A robot's wiring loom has to be tied down near the axis of a joint, well away from the nearest casting wall. This happens at two places in the arm, and one design should serve both.

Datum: the inside of the wall, midway between two 3.4 mm holes that are 30 apart. The loom is 11 to 14 mm thick. It runs parallel to the wall and square to the line of the holes, with its centre about 41 mm from the wall, directly above the datum. A cable tie must hold it there without slipping along.

M3 screws come from outside the casting. Inside, no hand or spanner can reach behind the bracket.

The loom drags with about 10 N, and its thin-walled wires must not chafe. It is dry inside. Two per arm, 1,800 a year.

Since nobody can hold a nut inside, the foot carries its own threads: two 4.2 mm holes, 30 apart, take pressed-in M3 clinch nuts. The foot is 40 × 10, which leaves metal round them.

From the foot an 11 mm strip rises and hooks back, so that its end lies over the screws. Its top is 35 mm from the wall. With half the loom's thickness added, the centre comes to 40.5 to 42 mm. Two notches in the strip's edges, 3.5 mm round, keep the tie in place and leave 7.5 mm between them.

The bracket is laser cut from 1.5 mm DC01, which bends easily, and needs two bends and no special tool. A 10 N drag at 41 mm gives at most 410 N mm on 11 × 1.5² / 6 = 4.1 mm³, or 100 MPa. The piece is tumbled smooth for the wires, then zinc plated.

The part in FreeCAD (millimetres):

```python
"""Hooked cable bracket."""

import math
import FreeCAD as App
import Part
from FreeCAD import Vector

CLINCH_HOLE = 4.2
BRACKET_PITCH = 30
BRACKET_WIDE = 38
BRACKET_FOOT = 8
CLINCHED_THICK = 1.5
TONGUE = 11
NOTCH = 3.5
BRACKET_HOOK = 35
BRACKET_TIE = -0.5


def bracket_strip(height, t, hole):
    """A cable bracket: its foot on z = 0, the screws on the y axis, and a notched tongue that the harness is tied along.

    The tongue turns back over the foot."""
    foot, half = BRACKET_FOOT + 2, BRACKET_WIDE / 2 + 1
    start, bend = -foot / 2, 6
    low, high = 2 * t, height - 2 * t  # heights of the bend centres

    def at(x, z):
        return Vector(x, -TONGUE / 2, z)

    def line(a, b):
        return Part.LineSegment(at(*a), at(*b)).toShape()

    def arc(a, z, r, side, b):
        d = r * math.sqrt(0.5)
        return Part.Arc(at(*a), at(bend + d, z + side * d), at(*b)).toShape()

    profile = Part.Wire([
        line((start, 0), (bend, 0)),
        arc((bend, 0), low, 2 * t, -1, (bend + 2 * t, low)),
        line((bend + 2 * t, low), (bend + 2 * t, high)),
        arc((bend + 2 * t, high), high, 2 * t, 1, (bend, height)),
        line((bend, height), (bend - TONGUE, height)),
        line((bend - TONGUE, height), (bend - TONGUE, height - t)),
        line((bend - TONGUE, height - t), (bend, height - t)),
        arc((bend, height - t), high, t, 1, (bend + t, high)),
        line((bend + t, high), (bend + t, low)),
        arc((bend + t, low), low, t, -1, (bend, t)),
        line((bend, t), (start, t)),
        line((start, t), (start, 0)),
    ])
    strip = Part.Face(profile).extrude(Vector(0, TONGUE, 0))
    plate = Part.makeBox(foot, 2 * half, t, Vector(start, -half, 0))
    piece = plate.fuse(strip).removeSplitter()

    cuts = []
    for s in (-1, 1):
        cuts.append(Part.makeCylinder(hole / 2, 3, Vector(0, s * BRACKET_PITCH / 2, t - 3)))
        cuts.append(Part.makeCylinder(NOTCH / 2, 2, Vector(BRACKET_TIE, s * TONGUE / 2, height - 2)))
    return piece.cut(cuts).removeSplitter()


result = bracket_strip(BRACKET_HOOK, CLINCHED_THICK, CLINCH_HOLE)
Part.show(result)
```
